One shaft drives both chains of a two-row conveyor and carries its gearmotor. Positions are along the shaft from the middle between the rows, minus toward the motor.

- Sprockets centred at ±175: hubs 26 wide, bore 20 H7, keys 6 × 6 × 20. The two must stay in phase and in place sideways.
- Bearing units with 20 mm rings from ±200 to ±221. Each has two M5 set screws at ±217, 120° apart. The rails' spacing may vary, so a ring can sit up to 2 either way.
- Gearhead: hollow shaft, bore 15, 71 long, starting at −223, key 5 × 5 × 50. An M5 screw in the shaft's end draws it against a shoulder.
- Plates beside the sprockets have 35 mm holes.

Torque is 36 N m rated and 60 N m when starting; a jam can put all of it on one sprocket. The shaft turns at 16.5 rpm indoors. We build 300 a year.

Torque enters at the thinnest end, so the 15 mm stub settles the steel. Its keyway leaves a 12 mm round, which sees 106 MPa in torsion at 36 N m and 177 at 60. C45 bears that, at about 200 in shear.

The shaft is turned from 25 mm bar. The middle stays at 25 up to ±162, which forms a shoulder for each sprocket. Journals of 19.98 follow, with grooves for circlips that leave the hubs 0.2 of play, half of it the circlip's own in its groove. Undercuts at the shoulders let the grinding wheel run out and the hubs seat squarely.

The journals end at ±223, where the motor side's end face is the gearhead's shoulder. The stub is 70 long, 1 shorter than the hollow shaft, so the end screw can pull it tight.

All three keyways are milled in one line, which keeps the chains in phase. A flat 8 long under the first set screw of each ring gives the 2 mm each way. The finish is blackened.

The part in CadQuery (millimetres):

```python
"""Drive shaft."""

import math
import cadquery as cq

DRIVE_HUB_W = 26
GAUGE = 350
ROWS = (-GAUGE / 2, GAUGE / 2)
RAIL_W = 40
DRIVE_PLATE_T = 4  # the plate between a rail and its bearing unit
LEAD_IN = 0.5
SLIP_FIT = 0.02
UNIT_BORE = 20
UNIT_GRUB_Z = 18
UNIT_X = (GAUGE + RAIL_W) / 2 + DRIVE_PLATE_T
GRUB_FLAT_L = 8
GRUB_FLAT_R = 9.5  # from the axis
GRUB_FLAT_XS = [side * (UNIT_X + UNIT_GRUB_Z) for side in (-1, 1)]
SHAFT_D = 25
JOURNAL_D = UNIT_BORE - SLIP_FIT
SPROCKET_END_PLAY = 0.1
SHOULDER_X = (GAUGE - DRIVE_HUB_W) / 2
CIRCLIP_X = SHOULDER_X + DRIVE_HUB_W + SPROCKET_END_PLAY
UNDERCUT = (0.4, 0.2, 2, 15)  # DIN 509 E: radius, depth, width, run-out angle
CENTRE_HOLE = (7, 60)
STUB_D = 15
STUB_L = 70  # 1 shorter than the hollow shaft, which the end screw draws against the shoulder
STUB_TAP = (13, 17)  # M5: depth of the thread and of its core hole
STUB_FILLET = 0.8
SPROCKET_KEY = (6, 20, 3.5, 2.8)
MOTOR_KEY = (5, 50, 3, 2.3)
MOTOR_KEY_X = -254
KEYWAYS = [(MOTOR_KEY_X, STUB_D, MOTOR_KEY), *[(x, UNIT_BORE, SPROCKET_KEY) for x in ROWS]]
CIRCLIP_GROOVE = (19, 1.3)  # DIN 471 20 x 1.2
BRACKET_OFFSET = 28
GEAR_FACE = GAUGE / 2 + RAIL_W / 2 + BRACKET_OFFSET
JOURNAL_END_X = GEAR_FACE


def rims(body, d):
    """The round edges of that diameter, from the lowest up."""
    return body.edges("%CIRCLE").filter(lambda edge: math.isclose(edge.radius(), d / 2)).sort(lambda edge: edge.Center().z).vals()


groove_d, groove_w = CIRCLIP_GROOVE
undercut_r, undercut_h, undercut_w, run_out = UNDERCUT
centre_d, centre_angle = CENTRE_HOLE

# Journals for sprockets and UFL004 units, then the stub for the gearhead
shaft = (
    cq.Workplane("XY")
    .cylinder(2 * SHOULDER_X, SHAFT_D / 2)
    .union(cq.Workplane("XY").cylinder(2 * JOURNAL_END_X, JOURNAL_D / 2))
    .union(cq.Workplane("XY", origin=(0, 0, -JOURNAL_END_X)).circle((STUB_D - SLIP_FIT) / 2).extrude(-STUB_L))
)
shaft = shaft.newObject([rims(shaft, STUB_D - SLIP_FIT)[-1]]).fillet(STUB_FILLET)
shaft = shaft.newObject(
    [rims(shaft, STUB_D - SLIP_FIT)[0], *rims(shaft, SHAFT_D), rims(shaft, JOURNAL_D)[0], rims(shaft, JOURNAL_D)[-1]]
).chamfer(LEAD_IN)

# Undercuts at the shoulders and DIN 471 grooves
journal_r = JOURNAL_D / 2
undercut_floor = journal_r - undercut_h
grooves = (
    cq.Workplane("XZ")
    .moveTo(journal_r + undercut_r, SHOULDER_X)
    .lineTo(undercut_floor + undercut_r, SHOULDER_X)
    .tangentArcPoint((undercut_floor, SHOULDER_X + undercut_r), relative=False)
    .lineTo(undercut_floor, SHOULDER_X + undercut_w - undercut_h / math.tan(math.radians(run_out)))
    .lineTo(journal_r, SHOULDER_X + undercut_w)
    .lineTo(journal_r + undercut_r, SHOULDER_X + undercut_w)
    .close()
    .moveTo(groove_d / 2, CIRCLIP_X)
    .rect(JOURNAL_D - groove_d, groove_w, centered=False)
    .revolve(360, (0, 0, 0), (0, 1, 0))
)
shaft = shaft.cut(grooves).cut(grooves.mirror("XY"))

# Centres
centre_depth = centre_d / 2 / math.tan(math.radians(centre_angle / 2))
for z, inward in ((JOURNAL_END_X, -1), (-JOURNAL_END_X - STUB_L, 1)):
    shaft = shaft.cut(
        cq.Workplane(obj=cq.Solid.makeCone(centre_d / 2, 0, centre_depth, cq.Vector(0, 0, z), cq.Vector(0, 0, inward)))
    )
shaft = shaft.faces("<Z").workplane(origin=(0, 0, 0)).cboreHole(4.2, 5, *STUB_TAP)  # M5

# Flats for the bearing units' set screws
shaft = shaft.cut(
    cq.Workplane("ZX", origin=(0, GRUB_FLAT_R, 0))
    .pushPoints([(z, 0) for z in GRUB_FLAT_XS])
    .rect(GRUB_FLAT_L, UNIT_BORE)
    .extrude(UNIT_BORE / 2)
)

# DIN 6885 keyways in one line keep the two chains in phase
for z, seat_d, (width, length, depth, _) in KEYWAYS:
    shaft = shaft.cut(
        cq.Workplane("ZX", origin=(0, seat_d / 2 - depth, z)).slot2D(length, width).extrude(depth)
    )

result = shaft
```
